- Covers the open back of a robot's elbow, with a circuit board and cable loops inside.
- Datum: middle of the elbow's rear face.
- Rear face: 226 square, corner radius 40, with M6 threads at ±88 both ways, 14 deep.
- Board and loops reach 125 behind the face; the thickest cable is 12 mm and needs room to turn.
- The neighbouring arm passes on one side, 120 from the middle. Nothing may stick out past 115 there.
- Comes off for service with a straight hex key from behind.
- Its screws must stay tight for years.
- Light: it swings with the arm. Knocks, dust and some spatter.
- 24 a year.

Twenty-four caps a year don't pay for a mould, and a welded sheet box would be heavier and sharp-edged. So the cap is sintered from PA12 powder and painted.

The shell is 3 mm thick, 224 × 226 mm at the mouth and 170 mm long. That leaves 42 mm behind the loops for the cable to turn. It narrows by 2 mm a side, and its far edges are rounded with 18 mm, so it slides off a knock.

The screws sit inside the outline, at the corners. A groove with an 8 mm radius runs down each corner to a foot 12 mm thick, so a straight key reaches the head and the screw stays short. Nylon creeps under a tight screw; each foot therefore has a 9 mm hole for a steel sleeve that takes the clamping force. The sleeve needs a 12 mm head to hold the foot down: past a plain one, the screw's own 10 mm head would catch only 0.5 mm of nylon all round.

Spatter can mark the nylon, which the paint only delays.

The part in CadQuery (millimetres):

```python
"""Elbow cap."""

import math
import cadquery as cq

CAP_WALL = 3
CAP_FOOT = 12
LIMITER_D = {4: 6, 5: 7.5, 6: 9}
ELBOW_HALF = 113
ELBOW_R = 40
ELBOW_CAP_L = 170
BOLT_SPACING = 176
GROOVE_R = 8
GROOVE_RUN = 30


def plan(z, grow):
    width = 2 * (ELBOW_HALF - 1 + grow)
    height = 2 * (ELBOW_HALF + grow)
    face = cq.Sketch().rect(width, height).vertices().fillet(ELBOW_R + grow)
    return face.moved(cq.Location(cq.Vector(0, 0, z)))


def drafted(levels, edge):
    """A solid through the plan at the levels (depth, growth), its bottom edges rounded."""
    return (
        cq.Workplane("XY")
        .placeSketch(*[plan(z, grow) for z, grow in levels])
        .loft(ruled=True)
        .faces("<Z")
        .edges()
        .fillet(edge)
    )


def grooves(r, a, b):
    """The slots running outwards from the bolts through the corners."""
    m = BOLT_SPACING / 2 + GROOVE_RUN / 2
    overall = math.hypot(GROOVE_RUN, GROOVE_RUN) + 2 * r
    return (
        cq.Workplane("XY", origin=(0, 0, a))
        .pushPoints([(m, m), (-m, -m)])
        .slot2D(overall, 2 * r, 45)
        .pushPoints([(m, -m), (-m, m)])
        .slot2D(overall, 2 * r, -45)
        .extrude(b - a)
    )


length = ELBOW_CAP_L
edge = 18

room = drafted(
    [(CAP_WALL - length, -2 - CAP_WALL), (0, -CAP_WALL)], edge - CAP_WALL
).cut(grooves(GROOVE_R + CAP_WALL, -length, 0))

bolt_holes = (
    cq.Workplane("XY", origin=(0, 0, -CAP_FOOT))
    .rect(BOLT_SPACING, BOLT_SPACING, forConstruction=True)
    .vertices()
    .circle(LIMITER_D[6] / 2)
    .extrude(CAP_FOOT)
)

shell = (
    drafted([(-length, -2), (0, 0)], edge)
    .cut(room)
    .cut(grooves(GROOVE_R, -length, -CAP_FOOT))
    .cut(bolt_holes)
)

result = shell
```
